Two of these links, hinged together in the middle, hold a doll stroller's rear corners apart and lock it open. The corner rivets are 205.6 mm apart, and the middle rivet must come to rest 3 mm below the line between them; all are 4 mm and parallel. At each corner the pair has 9.2 mm of room along the rivet. An adult presses the middle down with up to 100 N and frees it with a lift of 20 to 30 N, after which the links fold upward by about 157 degrees. The 2 kg overload squeezes the pair lengthwise with an estimated 84 N. The yearly need is 200,000.

The links must lock past centre without a separate stop, so each carries half of the lock and one tool makes both. They are PP, 4.4 mm thick at the lap and 20 mm high, and lie face to face. A boss at the corner fills the other link's layer.

Each link runs on past the middle rivet as a tail, whose hollow lands on a lug of the other link, 25 mm from the rivet. At 100 N each lug takes 50 x 102.8 / (2 x 25) = 103 N, and the link sees about 15 MPa at its notch.

A tongue 19 x 7 x 2 mm ends the tail. Its 1.4 mm barb clicks into the other link at 1.6% strain, and its 50 degree face lets go when lifted. Everything lies along a straight mould pull.

Sideways buckling is the weak point. Between free pins a plain strip this size fails near 43 N, so ribs that thicken the link to 6 mm, the lap and the riveted ends must provide the rest. This needs a test.

CAD program (FreeCAD, mm):

```python
"""Toggle link. Two of these lie face to face on z = 0; the middle rivet at the origin, the corner rivet on +x. Just past centre each
tail lands on the other link's lug and each tongue clicks in; a lift of some 25 N on the brace frees them again."""

from math import atan, degrees, hypot, radians, tan
import FreeCAD as App
import Part
from FreeCAD import Vector

TUBE = 11
HOLE = 4.2
PLAY = 0.2  # between neighbours on one rivet; the riveter stops at a set height, so that the pivots stay free
HALF_TRACK = 121
WALL, DRAFT, CORE_DRAFT = 2, 1 * 1, 0.5
RING, RING_BORE, RING_HIGH = 12, 8.6, 1  # guard ring round a rivet head
LEAF = 3
FLANGE_HOLE = 12.5
LINK_THICK, LINK_HALF, LINK_EYE, LINK_BOSS, PAST_CENTRE = 4.4, 10, 9, 9, 3  # toggle links
RIB_HIGH, LINK_RIM, LINK_WEB, LINK_RECESS, RIBS_AT, RECESS_AT = 6, 2.5, 3.4, 0.6, 36, 55
NOTCH_AT, NOTCH_R, NOTCH, RIVET_PANEL = 13, 8, 3, 17  # the notch in a link's top edge, and the raised panel at its middle rivet
TAIL, TAIL_THICK, RAMP_FOOT, RAMP_TOP = 33, 6.6, 7, 15
LUG_AT, LUG_LONG, LUG_THICK, LUG_TOP, LUG_HIGH = 25, 8, 4, 6, 3.3  # the stop inside the other link's tail
TONGUE_LONG, TONGUE_WIDE, TONGUE_THICK, TONGUE_Y, TONGUE_OFF = 19, 7, 2, -1.5, 2.2
BARB = 1.4
BARB_LONG = 3
BARB_TOP = 2.5
BARB_LAND = 0.6
BARB_HOLD = 50
BARB_LEAD = 30
R = TUBE / 2
FIRST = HALF_TRACK - R - PLAY
REAR_Y = FIRST - FLANGE_HOLE
LINKS = 2 * (LINK_THICK + PLAY)
LINK, LINK_TILT = hypot(REAR_Y, PAST_CENTRE), degrees(atan(PAST_CENTRE / REAR_Y))


def polygon(points):
    """A flat face with these corners."""
    return Part.Face(Part.makePolygon(points + points[:1]))


def rectangle(x, y, long, wide):
    """The corners of a rectangle round a point, anticlockwise from the lower left."""
    return [(x - long / 2, y - wide / 2), (x + long / 2, y - wide / 2),
            (x + long / 2, y + wide / 2), (x - long / 2, y + wide / 2)]


def slot(x, long, wide):
    """A face with round ends that lies along the x axis, its middle at x."""
    r = wide / 2
    a, b = x - long / 2 + r, x + long / 2 - r
    edges = [
        Part.LineSegment(Vector(a, -r, 0), Vector(b, -r, 0)),
        Part.Arc(Vector(b, -r, 0), Vector(b + r, 0, 0), Vector(b, r, 0)),
        Part.LineSegment(Vector(b, r, 0), Vector(a, r, 0)),
        Part.Arc(Vector(a, r, 0), Vector(a - r, 0, 0), Vector(a, -r, 0)),
    ]
    return Part.Face(Part.Wire([edge.toShape() for edge in edges]))


def drafted(outline, z, high, angle=DRAFT):
    """An anticlockwise polygon drawn up or down from z, narrowing by the draft."""
    inset = abs(high) * tan(radians(angle))
    base = [Vector(x, y, z) for x, y in outline]
    inward = [Vector(a.y - b.y, b.x - a.x, 0).normalize() for a, b in zip(base, base[1:] + base[:1])]
    end = [p + (m + n) * (inset / (1 + m.dot(n))) + Vector(0, 0, high)
           for p, m, n in zip(base, inward[-1:] + inward[:-1], inward)]
    sides = [[base[i - 1], base[i], end[i], end[i - 1]] for i in range(len(base))]
    return Part.Solid(Part.Shell([polygon(points) for points in [base, end, *sides]]))


def cored_hole(d, deep, at):
    """The room of a long mould pin that stands on a point; d is its size at the narrow end."""
    return Part.makeCone(d / 2 + deep * tan(radians(CORE_DRAFT)), d / 2, deep, at)


KINK = App.Placement(Vector(), App.Rotation(Vector(0, 0, 1), -2 * LINK_TILT))  # a link's tail lies along the other link
TONGUE = KINK * App.Placement(Vector(-TAIL, TONGUE_Y, -TONGUE_OFF), App.Rotation())  # the inner face of its root


def tail_room():
    """The hollow of a link's tail, open below, in which the other link's lug lands."""
    long, deep = TAIL - RAMP_FOOT - LEAF, LUG_HIGH + PLAY
    run, rise = 2 * (RAMP_TOP - RAMP_FOOT), 2 * (TAIL_THICK - LINK_THICK)
    ramp = polygon([
        Vector(x, -4 * LINK_HALF, z)
        for x, z in [(-RAMP_TOP, -deep), (-RAMP_TOP + run, -deep + rise), (-RAMP_TOP + run, -TAIL_THICK)]
    ]).extrude(Vector(0, 8 * LINK_HALF, 0))
    room = drafted(rectangle(-RAMP_FOOT - long / 2, LUG_TOP - LINK_HALF, long, 2 * LINK_HALF), 0, -deep).cut(ramp)
    room.Placement = KINK
    return room


def link_tongue():
    """A leaf at the tail's end; its barb clicks into a dimple in the other link's face"""
    high = BARB + PLAY
    hold, lead = (high / tan(radians(angle)) for angle in (BARB_HOLD, BARB_LEAD))
    top, low = BARB_TOP, BARB_TOP - hold - BARB_LAND - lead
    barb = polygon([
        Vector(-TONGUE_LONG, y, z)
        for y, z in [(top, 0), (top, TONGUE_OFF), (top - hold, TONGUE_OFF + high),
                     (low + lead, TONGUE_OFF + high), (low, TONGUE_OFF), (low, 0)]
    ]).extrude(Vector(BARB_LONG, 0, 0))
    leaf = Part.makeBox(TONGUE_LONG + WALL, TONGUE_WIDE, TONGUE_THICK,
                        Vector(-TONGUE_LONG, -TONGUE_WIDE / 2, -TONGUE_THICK))
    upright = [edge for edge in leaf.Edges if abs(edge.tangentAt(edge.FirstParameter).z) > 0.99]
    tongue = leaf.makeFillet(1, upright).fuse(barb).removeSplitter()
    tongue.Placement = TONGUE
    return tongue


# the sides run on a little into the round eye
tail = [tuple(KINK.multVec(Vector(-TAIL, y, 0)))[:2] for y in (LINK_HALF, -LINK_HALF)]
run_on = 0.15
eye_y = LINK_EYE - run_on * (LINK_HALF - LINK_EYE) / (LINK - RIBS_AT)
outline = [(LINK + run_on, eye_y), (RIBS_AT, LINK_HALF), (0, LINK_HALF), *tail, (0, -LINK_HALF), (RIBS_AT, -LINK_HALF),
           (LINK + run_on, -eye_y), (LINK + LINK_EYE - 1, 0)]
narrowing = TAIL_THICK * tan(radians(DRAFT))
eye = Part.makeCone(LINK_EYE, LINK_EYE - narrowing, TAIL_THICK, Vector(LINK, 0, 0), Vector(0, 0, -1))
notch = Part.makeCone(NOTCH_R, NOTCH_R + narrowing, TAIL_THICK,
                      Vector(NOTCH_AT, LINK_HALF - NOTCH + NOTCH_R, 0), Vector(0, 0, -1))
link = drafted(outline, 0, -TAIL_THICK).fuse(eye).removeSplitter().cut(notch)

# the outer face: raised tail, flat lap, and ribs that run out before the corner rivet
outer = polygon([
    Vector(x, -2 * LINK_HALF, z)
    for x, z in [(-RAMP_TOP, -TAIL_THICK), (-RAMP_FOOT, -LINK_THICK), (RIBS_AT - 4, -LINK_THICK), (RIBS_AT + 2, -RIB_HIGH),
                 (LINK - 25, -RIB_HIGH), (LINK - 10, -LINK_THICK), (LINK + 10, -LINK_THICK), (LINK + 10, -10), (-RAMP_TOP, -10)]
]).extrude(Vector(0, 4 * LINK_HALF, 0))
link = link.cut(outer)

pocket = [(RIBS_AT, WALL / 2), (LINK - LINK_EYE, WALL / 2), (LINK - LINK_EYE, LINK_EYE - LINK_RIM), (RIBS_AT, LINK_HALF - LINK_RIM)]
pocket_room = drafted(pocket, -RIB_HIGH, RIB_HIGH - LINK_WEB)
link = link.cut(pocket_room).cut(pocket_room.mirror(Vector(), Vector(0, 1, 0)))

panel = (
    slot(RIVET_PANEL / 2, RIVET_PANEL + RING - 1, RING - 1)
    .extrude(Vector(0, 0, -RING_HIGH))
    .cut(Part.makeCylinder(RING_BORE / 2, 2 * RING_HIGH, Vector(0, 0, -1.5 * RING_HIGH)))
    .translated(Vector(0, 0, -LINK_THICK))
)
link = link.fuse(panel).removeSplitter()

recess = (
    polygon([Vector(x, y, 0) for x, y in pocket])
    .extrude(Vector(0, 0, -LINK_RECESS))
    .cut(Part.makeBox(2 * RECESS_AT, 2 * LINK_HALF, 4 * LINK_RECESS, Vector(-RECESS_AT, -LINK_HALF, -2 * LINK_RECESS)))
)
link = link.cut(recess).cut(recess.mirror(Vector(), Vector(0, 1, 0)))

# the barb's dimple, and a core behind the rivet's panel
dimple = Part.makeBox(
    BARB_LONG + 2, TONGUE_WIDE - 1.5, BARB + PLAY,
    Vector(TAIL + TONGUE_LONG + 1 - (BARB_LONG + 2), TONGUE_Y + BARB_TOP - PLAY / 2 - (TONGUE_WIDE - 1.5), -BARB - PLAY),
)
core = (
    slot(RIVET_PANEL / 2 + 1, RIVET_PANEL - 4 + RING - 4, RING - 4)
    .extrude(Vector(0, 0, -BARB - PLAY))
    .cut(Part.makeCylinder(LINK_BOSS / 2, 2 * LINK_THICK, Vector(0, 0, -LINK_THICK)))
)
link = link.cut(dimple).cut(core)

# the lug's corners are quarter cones, so that the draft runs evenly round them
lug_y, rounding = LUG_TOP - LUG_THICK / 2, 0.8
lug = drafted(rectangle(LUG_AT, lug_y, LUG_LONG, LUG_THICK), 0, LUG_HIGH)
square = Part.makeBox(2 * rounding, 2 * rounding, LUG_HIGH)
quarter = Part.makeCone(rounding, rounding - LUG_HIGH * tan(radians(DRAFT)), LUG_HIGH, Vector(), Vector(0, 0, 1), 90)
centres = rectangle(LUG_AT, lug_y, LUG_LONG - 2 * rounding, LUG_THICK - 2 * rounding)
for (x, y), angle in zip(centres, (180, 270, 0, 90)):
    corner, rounded = (shape.rotated(Vector(), Vector(0, 0, 1), angle).translated(Vector(x, y, 0)) for shape in (square, quarter))
    lug = lug.cut(corner).fuse(rounded)
lug = lug.removeSplitter()

boss_high = LINK_THICK + PLAY
boss = Part.makeCone(LINK_BOSS / 2, LINK_BOSS / 2 - boss_high * tan(radians(DRAFT)), boss_high, Vector(LINK, 0, 0))
link = link.fuse(lug).fuse(boss).fuse(link_tongue()).removeSplitter()

link = (
    link.cut(tail_room())
    .cut(cored_hole(HOLE, LINKS - PLAY, Vector(LINK, 0, -LINK_THICK)))
    .cut(Part.makeCylinder(HOLE / 2, 4 * TAIL_THICK, Vector(0, 0, -2 * TAIL_THICK)))
    .removeSplitter()
)

result = link
Part.show(result)
```
